A muscle-sensing armband touches the skin through metal contacts, forty of this kind a year. Each sits on a plastic housing and must be held from behind through a 3.2 mm hole in a 3 mm wall. The same fixing clamps what takes the signal from it (a 1 mm amplifier board, or on two of every eight a 0.3 mm solder tag), a 0.5 mm spring washer and an M3 nut 1.5 mm high. Neighbouring contacts stand 14.6 mm apart and must not touch; some sit in a round recess 13.4 mm across, sunk 0.3 at its middle into a face hollowed to a 40 mm radius. The face lies on bare, sweating skin for hours and is wiped clean afterwards.

Sweat and long skin contact settle the material: stainless steel 316, which needs no plating that could wear through. Disc and stud are one piece, so the signal crosses no joint before the nut.

The disc is 13 mm across, as large as the recess allows, since a larger contact has a lower skin resistance. It leaves 1.6 mm to its neighbour. At 2 mm thick it still stands 1.7 mm out of the recess at the middle, and 1.2 at the two sides where the hollowed face rises, so the skin meets metal before plastic. The rim has a 0.4 mm chamfer. Inside it the face is turned flat, so that it wipes clean: in a sharp ring groove 0.4 mm deep, or a centre dimple 1 mm deep, a cloth would leave sweat and dirt.

The M3 stud is 6.5 mm long: wall, board, washer and nut add up to 6.0. A neck of 2.3 mm diameter and 1.5 mm length under the disc gives the thread an end, so the disc seats flat.

Everything is round about one axis, so it is turned from bar and then tumbled to take off the burrs.

The part in build123d (millimetres):

```python
"""Electrode."""

from build123d import *

ELECTRODE_D = 13
ELECTRODE_THICK = 2
ELECTRODE_EDGE = 0.4
STUD_D = 3
STUD_LENGTH = 6.5
STUD_NECK = (2.3, 1.5)
top = ELECTRODE_THICK

r, (neck, neck_length) = ELECTRODE_D / 2, STUD_NECK
with BuildPart() as electrode:
    with BuildSketch(Plane.XZ):
        Polygon((0, -STUD_LENGTH), (STUD_D / 2 - ELECTRODE_EDGE, -STUD_LENGTH), (STUD_D / 2, ELECTRODE_EDGE - STUD_LENGTH), (STUD_D / 2, -neck_length), (neck / 2, -neck_length),
                (neck / 2, 0), (r, 0), (r, top - ELECTRODE_EDGE), (r - ELECTRODE_EDGE, top), (0, top), align=None)
    revolve(axis=Axis.Z)

result = electrode.part
```
